A switch has pairs of blades 52 mm apart. Between them, this part releases a toggle clamp and then lifts the blades. Positions are from the blade's centre, x toward the jaw and z up, with the clamp shut.

- Guides: four 9.9 mm cross pins at x ±16, z ±25 mm. Spacers on them leave 21.8 mm between.
- Travel: 10.5 mm up, then it lifts the blades by the pins. Downward, 1 mm stays free.
- It carries the toggles' 6 mm pin, along x at z -1 mm. The toggle links start 11.3 mm from the centre.
- Drive: a link 10 mm thick and 35 mm wide, round-ended, on a 10 mm pin at z -77 mm. It applies up to 380 N and swings about 80 degrees toward the hinge.
- A return spring, 9 mm across at x -31 mm, pulls up with 37 N on a 5 mm pin at z -50 mm.
- Raised, it is held by a 5 mm thick catch, whose ledge lies at x 32 to 36, z -48 mm, with 0.5 mm of play.
- 900 a year, for indoor use.

One piece has to guide, stop, pull and latch, so the positions of its edges matter more than its strength. Even in the tooth, 380 N x 13 mm on a section 21 mm wide and 8 mm high is only about 22 MPa. It is milled from C45, with outline, eye and fork in one set-up; this steel also lets the tooth be hardened where the catch rubs.

The waist is 21.9 mm wide and runs between pins 22.1 mm apart, which leaves 0.1 mm a side and clears the toggle links. The shoulders lie 10.5 mm below the lower pins and meet them at the end of the stroke. The head stands 1 mm above the upper pins, so it never drags on a clamped blade. Inner corners of 4.5 mm radius end just short of where the pins land on the shoulders.

At 21 mm thick it fits between the spacers and leaves two 5.25 mm cheeks beside a 10.5 mm slot. The slot is open right across, because the link swings out sideways. The tooth reaches to x 36 mm, over the catch's full ledge.

The model, in FreeCAD:

```python
"""Slider. Runs between four guide pins: its head stands just over the upper pair when clamped, and its shoulders lift the blade by the lower pair.

Drawn lying flat, with the blade's centre as origin: y here is the brief's z, and z here runs across the gap between the blades.
"""

import FreeCAD as App
import Part
from FreeCAD import Vector

edge_radius = 2
blade_height = 140
guide_d = 10
guide_x = 16
guide_z = 25
slider_thick, slider_play, slider_shoulder, slider_head = 21, 0.1, 21, 8
slider_stroke, past_centre, slider_root = 10.5, 1, 4.5
slider_overrun = 1  # left free under the head: a stop in the drive ends the downward stroke first, so the head never drags a clamped blade
slider_waist = guide_x - (guide_d + slider_play) / 2
tooth_x, tooth_z, tooth_height = 36, -58, 8
slider_eye_z, slider_eye_radius, slot_root = -77, 11, 1
dowel_hole = 5.98
anchor_z = -50
anchor_d = 5
anchor_hole_depth = 14
link_slot = 10.5
link_pin_d = 10
easy = 0.1
SIDES = (-1, 1)


def edges_at(shape, points):
    """The edges through the plate's thickness at these points of its outline."""
    return [e for e in shape.Edges if any(e.CenterOfMass.distanceToPoint(Vector(x, z, 0)) < 1e-3 for x, z in points)]


pin_radius = (guide_d - easy) / 2
head = guide_z + pin_radius + slider_overrun
shoulder = -guide_z - pin_radius - slider_stroke
upper = [(slider_shoulder, shoulder), (slider_waist, shoulder), (slider_waist, head), (slider_shoulder, head), (slider_shoulder, head + slider_head)]
tooth = [(tooth_x, tooth_z), (tooth_x, tooth_z + tooth_height), (slider_shoulder, tooth_z + tooth_height)]
fork = [(-slider_eye_radius, tooth_z), (-slider_eye_radius, slider_eye_z), (slider_eye_radius, slider_eye_z), (slider_eye_radius, tooth_z)]
roots = [(side * x, z) for side in SIDES for x, z in (*upper[1:3], fork[-1])] + tooth[-1:]

points = [*fork[2:], *tooth, *upper, *[(-x, z) for x, z in upper[::-1]], (-slider_shoulder, tooth_z), *fork[:2]]
corners = [Vector(x, z, -slider_thick / 2) for x, z in points]
eye_bottom = Vector(0, slider_eye_z - slider_eye_radius, -slider_thick / 2)
eye = Part.Arc(corners[-1], eye_bottom, corners[0]).toShape()
outline = Part.Wire(Part.makePolygon(corners).Edges + [eye])
slider = Part.Face(outline).extrude(Vector(0, 0, slider_thick))
slider = slider.makeFillet(slider_root, edges_at(slider, roots))
slider = slider.makeFillet(0.5, edges_at(slider, tooth[:2]))
slider = slider.makeFillet(edge_radius, edges_at(slider, [(side * slider_shoulder, head + slider_head) for side in SIDES]))

link_hole = Part.makeCylinder((link_pin_d + easy) / 2, slider_thick, Vector(0, slider_eye_z, -slider_thick / 2))
dowel = Part.makeCylinder(dowel_hole / 2, 2 * slider_shoulder, Vector(-slider_shoulder, -past_centre, 0), Vector(1, 0, 0))
anchor = Part.makeCylinder(anchor_d / 2, anchor_hole_depth, Vector(-slider_shoulder, anchor_z, 0), Vector(1, 0, 0))
slider = slider.cut(link_hole).cut(dowel).cut(anchor)

slot = Part.makeBox(2 * tooth_x, blade_height, link_slot, Vector(-tooth_x, tooth_z - blade_height, -link_slot / 2))
slot = slot.makeFillet(slot_root, [e for e in slot.Edges if e.BoundBox.XLength > tooth_x])
slider = slider.cut(slot).removeSplitter()

result = slider
Part.show(result)
```
